Cover the hub of a sidewalk robot's wheel, hiding three button-head screws that stand 2.2 mm proud of the trim disc on a 28 mm radius. Taking the disc's outer face and the wheel's axis as datum, the 2 mm thick disc has three slots, 120 degrees apart and midway between the screws. Each slot runs from 34 to 38 mm radius and is 13 mm wide; behind it lies a blind round pocket, 15 mm across and centred at 37 mm radius, that ends 5.6 mm below the datum. The cap may stand out by 10 mm at most. It turns with the wheel at up to 180 rpm, in rain, grit and spray, and must come off when the disc is serviced. We need 400 a year.

The slots invite a snap fit, so the cap needs no screws of its own. At 400 a year I print it in PA12, then smooth and paint it; the hooks' undercuts need no moving tool.

The cap is 88 mm across, which covers screws and slots, and rises 6 mm. Its top is 1.8 mm thick and its outer edge is rounded.

Three hooks, 12 mm wide, enter the 13 mm slots. Each stem is 1.3 mm thick and stands 0.1 mm inside the slot's outer edge. The barb reaches 0.75 mm past that edge, under the disc. To pass, the hook bends inward by that much over about 7 mm, a strain of 1.5 × 1.3 × 0.75/7² = 3 %, which sintered nylon takes. The slot leaves 2.6 mm for the movement. The tips end 5.1 mm below the disc's face, 0.5 mm short of the pocket's floor. Sloping tips lead the hooks in, and sloping barbs let the cap be prised off.

CAD program (CadQuery, mm):

```python
"""Wheel cap. z points outward along the wheel's axis; the disc's outer face, the brief's datum, lies at z = 63."""

import math

import cadquery as cq

FACE_Z = 61
DISC_T = 2
CAP_D = 88
CAP_RISE = 6
HOOK_R = 37

foot, r, catch = FACE_Z + DISC_T, CAP_D / 2, HOOK_R + 0.9
top = foot + CAP_RISE

hook = (
    cq.Workplane("XZ")
    .polyline([(catch - 1.3, top - 1), (catch - 1.3, FACE_Z - 3.1), (catch - 0.2, FACE_Z - 3.1), (catch + 0.85, FACE_Z - 0.75),
               (catch, FACE_Z + 0.1), (catch, top - 1)])
    .close()
    .extrude(6, both=True)
)

# The rim leans out by 1 over its rise, inside and outside; its corners are rounded 4 outside and 2 inside.
lean = math.atan2(1, CAP_RISE)
setback = math.tan((math.pi / 2 - lean) / 2)
outer, inner = 4 * setback, 2 * setback

result = (
    cq.Workplane("XZ")
    .moveTo(0, top)
    .lineTo(r - 1 - outer, top)
    .tangentArcPoint((r - 1 + outer * math.sin(lean), top - outer * math.cos(lean)), relative=False)
    .lineTo(r, foot)
    .lineTo(r - 2, foot)
    .lineTo(r - 2.7 + inner * math.sin(lean), top - 1.8 - inner * math.cos(lean))
    .tangentArcPoint((r - 2.7 - inner, top - 1.8), relative=False)
    .lineTo(0, top - 1.8)
    .close()
    .revolve(360, (0, 0, 0), (0, 1, 0))
)

for angle in (60, 180, 300):
    result = result.union(hook.rotate((0, 0, 0), (0, 0, 1), angle))
```
